Our press fills walls soundly only up to 4.5 mm, and a propeller blade for the drone is thicker than that. It will therefore be moulded twice. Design the inner piece, for the propellers that turn anticlockwise seen from above; 360 a year.

Measured from the blade's pivot, the finished outside is fixed. Its root is a 34 mm disc, 12.7 mm thick, on a 12 mm bush. The blade is 10 mm thick at 45 mm, 7.8 mm at 110 mm, 6 mm at 200 mm, 4.6 mm at 270 mm and 3.3 mm at 340 mm. The chord is 76 mm at 110 mm and 48 mm at 270 mm, and the pitch falls from 15° at 70 mm to 9° at 270 mm.

The second shot must cover your piece evenly, and must not push it aside in the mould. Together they pull 4.6 kN on the bush.

Three layers share the thickness: this core, and the second shot above and below it. The core takes 0.3 of the blade's thickness plus 0.5 mm. That is 4.3 mm at the root, and leaves 4.2 mm on each face, so all three stay under 4.5 mm there. It ends at 280 mm, where the blade itself is thin enough for one shot.

It is moulded in PA6-GF30. It follows the blade's twist and middle surface, 3.5 mm behind the leading edge, and stops short of the thin trailing edge. Its root is a 27 mm disc with the bush's hole through it, so it takes part of the pull.

Six pips of 3 mm, two each at 88, 184 and 256 mm, reach both faces of the finished blade. They touch the second mould's walls and hold the core in the middle. The front three, at 0.35 of the chord behind the leading edge, stand within 3 mm of one straight line, and at 88 mm the core reaches 33 mm behind its front pip. Alone, they would let the second shot tip the core and thin the cover on one face. The rear three, at 0.7, 0.6 and 0.5 of the chord, prevent that: at 88 mm only 7 mm of core is left behind them. A flat on the root's inner end lets the gate be cut flush.

CAD program (CadQuery, mm):

```python
"""Blade core CCW."""

import math
import cadquery as cq

ROOT_D, ROOT_T, ROOT_EDGE_R, ROOT_DRAFT = 34, 12.7, 2.5, 1
ROOT_BORE = 12.25
BLADE_ROWS = [(3, 15.5, -15.5, 0, 0, 12.2), (16, 16, -16.5, 0, 0, 12.2), (28, 17, -26, 7, 0.8, 11.4), (45, 19, -40, 13, 1.8, 10), (70, 22, -49, 15, 2.4, 8.8),
              (110, 26, -50, 14.5, 2.4, 7.8), (150, 27, -45, 13, 2.2, 7), (200, 22, -39, 11, 1.9, 6), (270, 16, -32, 9, 1.5, 4.6),
              (340, 10, -26, 7.5, 1.1, 3.3), (400, 4, -21, 6.5, 0.7, 2.2), (420, 0, -19, 6, 0.5, 1.9), (430, -7, -16, 6, 0.2, 1.6)]
BLADE_STATIONS = [3, 10, 16, 22, 28, 36, 45, 56, 70, *range(88, 380, 24), 396, 410, 420, 426, 430]
OVAL_TO, AEROFOIL_FROM = 16, 56  # the neck leaves the root as an oval, and fairs into the aerofoil
TWIST_AXIS_Y, TRAILING_T = -4, 1
TIP_DROOP = 6
CORE_TO, CORE_INSET, CORE_SHARE, CORE_LAND = 280, 3.5, 0.3, 0.5
CORE_GATE_X = -13  # a flat, on which its gate is cut flush
CORE_TAIL = (0.91, 0.55)  # where the core ends on the chord, at the root and at its tip
PIP_D, PIP_DRAFT = 3, 5
PIPS = [(88, 0.35), (184, 0.35), (256, 0.35), (88, 0.7), (184, 0.6), (256, 0.5)]  # station, and share of the chord: two rows centre the core in the second mould and keep it from tipping


def sin(degrees):
    return math.sin(math.radians(degrees))


def cos(degrees):
    return math.cos(math.radians(degrees))


def tan(degrees):
    return math.tan(math.radians(degrees))


def turned(outside):
    """A solid turned piece, from its outside as (diameter, z) in rising z."""
    points = [(0, outside[0][1]), *((d / 2, z) for d, z in outside), (0, outside[-1][1])]
    return cq.Workplane("XZ").polyline(points).close().revolve(360, (0, 0, 0), (0, 1, 0))


def blade_row(x):
    """Leading edge, trailing edge, pitch, camber and thickness at x, on curves that never overshoot the rows."""
    rates = [[(v - u) / (b[0] - a[0]) for u, v in zip(a, b)] for a, b in zip(BLADE_ROWS, BLADE_ROWS[1:])]
    slopes = [rates[0], *([2 * p * q / (p + q) if p * q > 0 else 0 for p, q in zip(a, b)] for a, b in zip(rates, rates[1:])), rates[-1]]
    k = max(k for k, row in enumerate(BLADE_ROWS[:-1]) if row[0] <= x)
    h = BLADE_ROWS[k + 1][0] - BLADE_ROWS[k][0]
    t = (x - BLADE_ROWS[k][0]) / h
    return [(1 + 2 * t) * (1 - t) ** 2 * a + t * (1 - t) ** 2 * h * p + t * t * (3 - 2 * t) * b + t * t * (t - 1) * h * q
            for a, b, p, q in zip(BLADE_ROWS[k], BLADE_ROWS[k + 1], slopes[k], slopes[k + 1])][1:]


def camber_point(x, share):
    """(y, z) of the blade's middle surface, a share of the chord behind the leading edge."""
    leading, trailing, pitch, camber, _ = blade_row(x)
    y = leading + (trailing - leading) * share
    arch = 4 * camber * share * (1 - share)
    return y, (y - TWIST_AXIS_Y) * tan(pitch) + arch - TIP_DROOP * (x / BLADE_STATIONS[-1]) ** 2


def eased(t):
    t = min(max(t, 0), 1)
    return t * t * (3 - 2 * t)


def aerofoil(x, nose, tail, thickness):
    """A section at x, between two shares of the chord."""
    faired = eased((x - OVAL_TO) / (AEROFOIL_FROM - OVAL_TO))
    points = []
    for angle in range(-90, 91, 9):  # from the trailing edge under the blade, round the nose and back over it
        root = sin(angle)
        y, z = camber_point(x, nose + (tail - nose) * root ** 2)
        foil = root * (1 - root ** 2) / 0.77  # fullest at a third of the chord
        oval = sin(2 * angle) * (1 + 0.3 * cos(2 * angle) ** 2) / 2
        points.append(cq.Vector(x, y, z + (faired * foil + (1 - faired) * oval) * (thickness - TRAILING_T / 2) + root * TRAILING_T / 2))
    skin = cq.Edge.makeSpline(points, parameters=[float(k) for k in range(len(points))])
    return cq.Wire.assembleEdges([skin, cq.Edge.makeLine(points[-1], points[0])])


def core_section(x):
    leading, trailing, _, _, thickness = blade_row(x)
    tail = CORE_TAIL[0] + (CORE_TAIL[1] - CORE_TAIL[0]) * x / CORE_TO
    return aerofoil(x, CORE_INSET / (leading - trailing), tail, CORE_SHARE * thickness + CORE_LAND)


def blade_body(sections, root_d, root_t, edge_r):
    """Sections faired into a round root, with the eye through it."""
    lean, top = tan(ROOT_DRAFT), root_t / 2
    root = turned([(root_d - root_t * lean, -top), (root_d, 0), (root_d - root_t * lean, top)]).faces("|Z").edges().fillet(edge_r)
    eye = turned([(ROOT_BORE + 2 * ROOT_T * lean, -ROOT_T), (ROOT_BORE, 0), (ROOT_BORE + 2 * ROOT_T * lean, ROOT_T)])
    return cq.Workplane(obj=cq.Solid.makeLoft(sections)).union(root).cut(eye)


def whole_blade():
    return blade_body([aerofoil(x, 0, 1, blade_row(x)[-1]) for x in BLADE_STATIONS], ROOT_D, ROOT_T, ROOT_EDGE_R)


def core_stock():
    """The core, with its pips still too long."""
    root_t, tip_d = CORE_SHARE * ROOT_T + CORE_LAND, PIP_D - ROOT_T * tan(PIP_DRAFT)
    core = blade_body([core_section(x) for x in BLADE_STATIONS if x <= CORE_TO], ROOT_D - 2 * CORE_INSET, root_t, CORE_LAND)
    core = core.cut(cq.Workplane(origin=(CORE_GATE_X - ROOT_D, 0, 0)).box(ROOT_D, ROOT_D, ROOT_D, centered=(False, True, True)))
    pip = turned([(tip_d, -ROOT_T / 2), (PIP_D, 0), (tip_d, ROOT_T / 2)])
    for x, share in PIPS:
        core = core.union(pip.translate((x, *camber_point(x, share))))
    return core


# The core is what the blade shares with its stock
result = whole_blade().intersect(core_stock())
```
